A gas accumulator lies on top of a hydraulic cylinder, where slings and tools can knock it. We want a light rail over it. It takes stray knocks, no set load.

Datum: the centre of the cylinder's rear eye, x along the rod, z toward the accumulator, y sideways. One end of the rail goes into a valve block: a 10.2 mm hole at x 560, y 24, open at z 190 and 15 mm deep, with an M6 lock screw from the side. The other end goes into a 10.2 mm hole at x 68, y 24, from z 54 down to 38. Both holes run along z.

The vessel is 168 mm in diameter about z 146, y 0, and its band reaches z 232. Its rear end is at x 77, with a gas valve and a 32 mm hexagon behind it. The whole unit swings slowly. Dry hall; 12 a year.

Both holes point the same way, so a single bent tube with two parallel legs drops into them in one movement, and the lock screw holds it. I use mild steel tube, 10 mm outside with a 1.5 mm wall, about 745 mm long, painted.

The top run lies at z 258, so the underside of the tube clears the band by 21 mm. The rear leg goes straight down beside the gas valve, just past the end of the vessel. The hexagon's corners reach 18.5 mm from the valve's centre. With the tube at y 24 its side would lie at y 19, which leaves 0.5 mm. A bent tube strays by more than that, and a knock on the leg would go into the gas valve. So the tube lies at y 28, which leaves 4.5 mm. I ask the designers of the valve block and the cylinder to move their holes out from y 24 to y 28 to suit; the lock screw's way through the block gets 4 mm shorter. At the front the tube rises from the block and slopes back to the top run, which saves a high square corner.

All three bends have a 30 mm radius, three times the diameter, so one bending former makes them. The front leg keeps about 22 mm straight, of which 14 are in the block.

The part in CadQuery (millimetres):

```python
"""Guard tube."""

import cadquery as cq

PORT_X = 560
GUARD_D = 10
GUARD_WALL = 1.5
GUARD_Y = 28  # leaves 4.5 beside the gas valve's hexagon; both holes must move here from 24
GUARD_BEND = 30
GUARD_PATH = [(PORT_X, 176), (PORT_X, 218), (470, 258), (68, 258), (68, 38)]

GUARD_POINTS = [(x, GUARD_Y, z) for x, z in GUARD_PATH]

path = cq.Wire.makePolygon([cq.Vector(*p) for p in GUARD_POINTS]).fillet(GUARD_BEND)

tube = (
    cq.Workplane("XY", origin=GUARD_POINTS[0])
    .circle(GUARD_D / 2)
    .circle(GUARD_D / 2 - GUARD_WALL)
    .sweep(path)
)

result = tube
```
